Each of a drone's four folding arms is held open or folded by a sprung pawl that drops into a notch in the arm's hub. 240,000 pawls are needed a year.

Sizes in mm from the centre of the notch's arc, y pointing away from the hub:
- Hub radius 7; notch radius 1.52, 0.55 deep, 3.6 high. The hub's axis leans 6° toward the pawl on two arms and 6° away from it on the other two.
- The pawl slides along y in a channel 3.2 wide and 5.3 high.
- An end wall at y 7.2 backs the spring. It has a slot 1.4 wide, open behind.
- Spring: 3 outside, 0.5 wire, 8 long when free, 6 when fitted, about 13 N.
- Leaving the notch pushes the pawl sideways with about 20 N.
- The channel is open on top during assembly. Pawl and spring must go in together, with no force on them that could make them jump out.

An open channel and a loose, pressed spring do not go together, so the pawl carries its own spring. Behind the nose is a flat frame, 1.2 mm thick, with a window 6.2 mm long. The spring snaps in, held by a 0.4 mm spigot at each end.

In the channel the spring is 6 mm long and rests on the end wall, on both sides of the slot, while the frame's tail passes through. The frame is 0.2 mm longer than it needs to be, so the pair drops in slack. It loads only when the hub comes down and pushes the nose back.

The nose has a radius of 1.5 mm to suit the notch. It is slightly barrelled, 0.2 mm over its half height, because the hub leans. At 6° the contact moves only 0.5 mm from the middle and stays off the edge.

Acetal slides well on the hub and channel. The mould parts through the middle of the frame, so the window needs no slide.

CAD program (FreeCAD, mm):

```python
"""Detent pawl. About the middle of its nose, with y away from the hub. The nose is a barrel, as the hubs lean."""

import FreeCAD as App
import Part
from FreeCAD import Vector

NOSE_D = 3
NOSE_H = 2.8
NOSE_CROWN = 0.2
SPRING_D = 3
SPRING_WIRE = 0.5
SPRING_FITTED = 6
SPRING_START, CAGE_T, CAGE_BAR, CAGE_HALF, CAGE_PLAY, SPIGOT = 1.2, 1.2, 1, 2.5, 0.2, 0.4  # the pawl's window keeps its spring captive


def profile(points):
    """A face across the cage, from points in y and z."""
    points = [Vector(-CAGE_T / 2, y, z) for y, z in points]
    return Part.Face(Part.makePolygon(points + points[:1]))


r, high, bore, window = NOSE_D / 2, NOSE_H / 2, SPRING_D / 2 - SPRING_WIRE - 0.1, SPRING_START + SPRING_FITTED + CAGE_PLAY

low_end, high_end = Vector(r - NOSE_CROWN, 0, -high), Vector(r - NOSE_CROWN, 0, high)
crown = Part.Arc(low_end, Vector(r, 0, 0), high_end).toShape()
sides = Part.makePolygon([high_end, Vector(0, 0, high), Vector(0, 0, -high), low_end])
barrel = Part.Face(Part.Wire([crown] + sides.Edges))
nose = barrel.revolve(Vector(0, 0, 0), Vector(0, 0, -1), 180)
neck = barrel.extrude(Vector(0, SPRING_START, 0))
other_neck = neck.mirror(Vector(0, 0, 0), Vector(1, 0, 0))

cage = Part.makeBox(CAGE_T, window + CAGE_BAR, 2 * CAGE_HALF, Vector(-CAGE_T / 2, 0, -CAGE_HALF))
cage = cage.makeFillet(0.4, [e for e in cage.Edges if abs(e.Length - CAGE_T) < 1e-6])
spigot = lambda end, way: [(end, -way * bore), (end + way * SPIGOT, way * (0.3 - bore)), (end + way * SPIGOT, way * (bore - 0.3)), (end, way * bore)]
half = SPRING_D / 2 + 0.05
opening = profile([(SPRING_START, -half), (window, -half), *reversed(spigot(window, -1)), (window, half), (SPRING_START, half), *reversed(spigot(SPRING_START, 1))])
cage = cage.cut(opening.extrude(Vector(CAGE_T, 0, 0)))

result = nose.multiFuse([neck, other_neck, cage]).removeSplitter()
Part.show(result)
```
